This plate divides a mist collector into a suction chamber below and a pressure chamber above, and carries the fan. Positions are from the cabinet's axis, seen from the front.

- Two modules, 712 mm square with 652 mm openings, clamp it between gaskets. Twelve M8 bolts stand 339 mm out, at 0 and ±260 mm on each side. Two 6 mm dowels, 339 mm back and 300 mm to either side, align the modules.
- Below, a filter's ring gasket, 368 to 400 mm in diameter, pushes up with 575 N. The filter is 504 mm across.
- Above, the fan's inlet is centred 58 mm to the right. Its mouth is 199 mm wide, its throat 156 mm. The wheel starts 38 mm up; fingers must not reach it when the filter is out (ISO 13857).
- Two M5 fittings sense pressure before and after the filter.

The fan and its motor weigh about 32 kg. Nine M6 studs, welded to the plate's upper face after cutting, hold them, so the plate needs no holes for the fan. Separate ribs stiffen the plate. Oily air, 5 to 40 °C; 400 a year.

One flat sheet can be partition, fan mount and finger guard together. It is 5 mm mild steel S235, laser-cut, which is thick enough for six turns of M5 thread at the fittings. At 707 mm square it stays 2.5 mm inside the cabinet's faces.

The guard is cut into the plate itself: seven rings of 8 mm slots within 196 mm, with 4 mm webs and four 5 mm spokes. ISO 13857 asks for 20 mm behind an 8 mm slot, and the wheel is 38 mm away. The slots open about 19,300 mm², as much as the 156 mm throat with 19,100 mm², so the guard is no narrower than the fan's own inlet.

The port's far edge lies 58 + 98 = 156 mm from the axis, well inside the gasket's 184 mm inner radius. One pressure tap, at 170 mm, is also inside the ring; the other, at 314 mm, is outside the filter.

The bolt holes are 10 mm, with play for the M8 bolts. The two dowel holes are reamed to 6 mm, because they alone set the position.

The model, in build123d:

```python
"""Fan plate."""

from build123d import *

WALL = 2.5
PLATE = 5
DOWEL_D = 6  # ISO 2338
HALF = 356
INSIDE = HALF - WALL
COARSE_HOLE = 10
FLANGE_BOLT_AT = 339
FLANGE_BOLT_PITCH = 260
SEAM_DOWEL_Y = 300
FAN_Y = 58
PORT_D, TAPS = 196, ((0, -170), (120, -290))  # clean side, dirty side
GUARD_GAP = 8
GUARD_RINGS, GUARD_SPOKES, PORT_WEB = 7, 4, 4  # in the fan inlet
SIDES = (-1, 1)
QUARTERS = [Rot(0, 0, 90 * k) for k in range(4)]
FLANGE_HOLES = [turn * Pos(FLANGE_BOLT_AT, k * FLANGE_BOLT_PITCH) for turn in QUARTERS for k in (-1, 0, 1)]
SEAM_DOWELS = [Pos(-FLANGE_BOLT_AT, side * SEAM_DOWEL_Y) for side in SIDES]
FAN = Pos(0, FAN_Y)


def pierce(places, diameter, depth=PLATE + 1):
    with Locations(*places):
        Cylinder(diameter / 2, 2 * depth, mode=Mode.SUBTRACT)


with BuildPart() as plate:
    with BuildSketch():
        RectangleRounded(2 * INSIDE, 2 * INSIDE, 3)
    extrude(amount=PLATE)
    with BuildSketch(FAN):  # finger guard, for when the cartridge is out
        for ring in range(GUARD_RINGS):
            radius = PORT_D / 2 - ring * (GUARD_GAP + PORT_WEB)
            Circle(radius)
            Circle(radius - GUARD_GAP, mode=Mode.SUBTRACT)
        with PolarLocations(PORT_D / 4, GUARD_SPOKES):
            Rectangle(PORT_D / 2 + PORT_WEB, PLATE, mode=Mode.SUBTRACT)
    extrude(amount=PLATE, mode=Mode.SUBTRACT)
    pierce(FLANGE_HOLES, COARSE_HOLE)
    pierce(SEAM_DOWELS, DOWEL_D)
    pierce([Pos(*tap) for tap in TAPS], 5)  # M5

result = plate.part
```
